A delivery robot's battery slides out through a window in its end wall. Design the lid for that window: technicians take it off a few times a year, and cleaners splash it daily (IP43).

Measured on the wall's flat outer face, x from the centreline and z up from the floor, in mm:
- window: x ±46, z 69 to 202, corners R8;
- four M4 threaded inserts at x ±58, z 85 and 165, their 9 mm heads 1 mm proud of the wall;
- a foam seal on the wall, 6 wide and 1.5 thick, reaching x ±53 and z 209; it runs over the top and down both sides, and presses back with up to 8 kPa;
- a rubber bumper below, top edge at z 65;
- round sensors and camera holes beside it, the nearest 69 from the centreline;
- the wall curves away above z 213.

The lid must look like part of the white shell. Quantity: 1,000 a year.

Everything the lid touches lies in one plane, so it can be a flat plate, with no tool to pay for. I laser-cut it from 1.9 mm 5052 aluminium and powder coat it in the shell's colour.

It is 130 mm wide and runs from z 65.5 to 211. That covers the seal on three sides, leaves 0.5 mm over the bumper, and ends 2 mm short of the curve. The corners repeat the window's R8.

The plate sits on the inserts' heads, 1 mm off the wall, so the 1.5 mm foam is squeezed by a third however hard the screws are tightened. The foam covers about 2,200 mm2, so it pushes with 18 N at most, little for four M4 screws. Below, the lid laps the window by 3.5 mm without a seal, and water drains there.

The holes are 5 mm, which gives 0.5 mm of play all round for inserts set in a plastic wall.

The model, in OpenSCAD:

```openscad
// Battery hatch. Covers the battery's plug and fuse; y is the height over the floor (the brief's z),
// and z runs out of the wall, from 0 on the heads of the threaded inserts

$fn = 96;

THIN = 1.9;
SEAM = 0.5;
CLEAR_4 = 4.5;  // clearance hole
BUMPER_TOP = 65;
HATCH_ZS = [69, 202];
HATCH_R = 8;
HATCH_SCREW_X = 58;
HATCH_SCREW_ZS = [85, 165];

eps = 0.01;

HATCH_SCREWS = [for (z = HATCH_SCREW_ZS) for (x = [HATCH_SCREW_X, -HATCH_SCREW_X]) [x, z]];

// Holes of one diameter at their centres.
module circles(d, centres) {
    for (c = centres)
        translate(c)
            circle(d = d);
}

module patch(x0, x1, y0, y1, radius) {
    offset(r = radius)
        offset(delta = -radius)
            translate([x0, y0])
                square([x1 - x0, y1 - y0]);
}

module hatch() {
    difference() {
        linear_extrude(THIN)
            patch(-HATCH_SCREW_X - 7, HATCH_SCREW_X + 7, BUMPER_TOP + SEAM, HATCH_ZS[1] + 9, HATCH_R);
        translate([0, 0, -eps])
            linear_extrude(THIN + 2 * eps)
                circles(CLEAR_4 + 0.5, HATCH_SCREWS);
    }
}

hatch();
```
